The head of an outdoor instrument turns on top of a fixed steel stem. This part is the pivot between them. Zero is the lower face of the head's neck.

- Stem: 18 mm outside, 12 mm bore, 316L, ends at -18 mm, welded to your part.
- Head: recess 44.5 mm across to +2 mm, bore 41 mm to +13 mm, then 39 mm to +24 mm.
- Locking screw in the head: radial, at +7.5 mm, with a 5.5 mm tip reaching to 16.5 mm off the axis. Loosened, it must let the head turn but not lift.
- Stop: a 5 x 10 mm dowel must block the screw's path once per turn.
- Seal: O-ring 36 x 2.
- Wires: a 3 mm bundle up the middle, in a ribbed bush made for a 9 mm bore.

Someone may push the head with 250 N, 122.5 mm above zero. It is hosed down. Make 3,000 a year.

All but the dowel's hole is round about one axis, so it is turned from 316L bar, which also welds to the stem. The hole is drilled across.

A rim of 44 mm, 2 mm thick, carries the head. Above it are two guides, 40.9 and 38.9 mm across, each with 0.1 mm of play in its bore. Their spacing takes the push. The O-ring groove sits in the upper guide, 36 mm across, and squeezes the ring by 25%.

The screw runs in a groove 6 mm wide with a 33 mm floor. Its walls stop the head lifting. A 4.98 mm hole in the floor grips the dowel, which stands up in the groove as the stop.

The stub is 18 mm across, with a spigot of 11.9 mm that centres and backs the weld. The weld carries 250 N x 140.5 mm / 460 mm³ = 76 MPa. The 9 mm bore holds the bush, and its top edge is chamfered 1.5 mm to spare the wires.

The part in FreeCAD (millimetres):

```python
"""Neck adapter."""

import FreeCAD as App
import Part
from FreeCAD import Vector

EDGE = 0.5
GROOVE_W = 3
ROOT_CHAMFER = 0.8
STEM_D, STEM_SEAM_AT = 18, 102
SPIGOT_D, SPIGOT_H = 11.9, 4  # centres and backs the weld to the stem
NECK_AT = 120
NECK_D = 53
NECK_SCREW_Z = 7.5
NECK_BORE = 39
GUIDE_BORE = 41
GUIDE_DEPTH = 13
ADAPTER_H, ADAPTER_BORE, ADAPTER_FLARE, ADAPTER_RIM_D, ADAPTER_RIM_H, NECK_PLAY = 23, 9, 1.5, 44, 2, 0.1
ADAPTER_D, GUIDE_D, GUIDE_H = NECK_BORE - NECK_PLAY, GUIDE_BORE - NECK_PLAY, GUIDE_DEPTH - EDGE
TRACK_D = 33
TRACK_W = 6
NECK_GROOVE_D = 36
NECK_GROOVE_Z = 16.5
STOP_PIN_HOLE = 4.98
STOP_PIN_DEPTH = 7
STUB_L = NECK_AT - STEM_SEAM_AT


def profile(*points):
    """A closed outline of (radius, height) points in the XZ plane."""
    corners = [Vector(x, 0, z) for x, z in points]
    return Part.Face(Part.makePolygon(corners + corners[:1]))


def tube(outside, bore, length):
    return Part.makeCylinder(outside / 2, length).cut(Part.makeCylinder(bore / 2, length))


r, stub, bore = ADAPTER_D / 2, STEM_D / 2, ADAPTER_BORE / 2
adapter = profile(
    (bore, -STUB_L - SPIGOT_H), (SPIGOT_D / 2, -STUB_L - SPIGOT_H), (SPIGOT_D / 2, -STUB_L),
    (stub, -STUB_L), (stub, -ROOT_CHAMFER), (stub + ROOT_CHAMFER, 0),
    (ADAPTER_RIM_D / 2, 0), (ADAPTER_RIM_D / 2, ADAPTER_RIM_H), (GUIDE_D / 2, ADAPTER_RIM_H),
    (GUIDE_D / 2, GUIDE_H), (r, GUIDE_H), (r, ADAPTER_H - 1.5), (r - EDGE, ADAPTER_H),
    (bore + ADAPTER_FLARE, ADAPTER_H), (bore, ADAPTER_H - ADAPTER_FLARE),  # spares the harness
).revolve(Vector(0, 0, 0), Vector(0, 0, 1), 360)

track = tube(NECK_D, TRACK_D, TRACK_W).translated(Vector(0, 0, NECK_SCREW_Z - TRACK_W / 2))
groove = tube(NECK_D, NECK_GROOVE_D, GROOVE_W).translated(Vector(0, 0, NECK_GROOVE_Z))
pin_floor = TRACK_D / 2 - STOP_PIN_DEPTH
stop_pin = Part.makeCylinder(STOP_PIN_HOLE / 2, NECK_D / 2 - pin_floor,
                             Vector(0, pin_floor, NECK_SCREW_Z), Vector(0, 1, 0))

result = adapter.cut(track).cut(groove).cut(stop_pin)
Part.show(result)
```
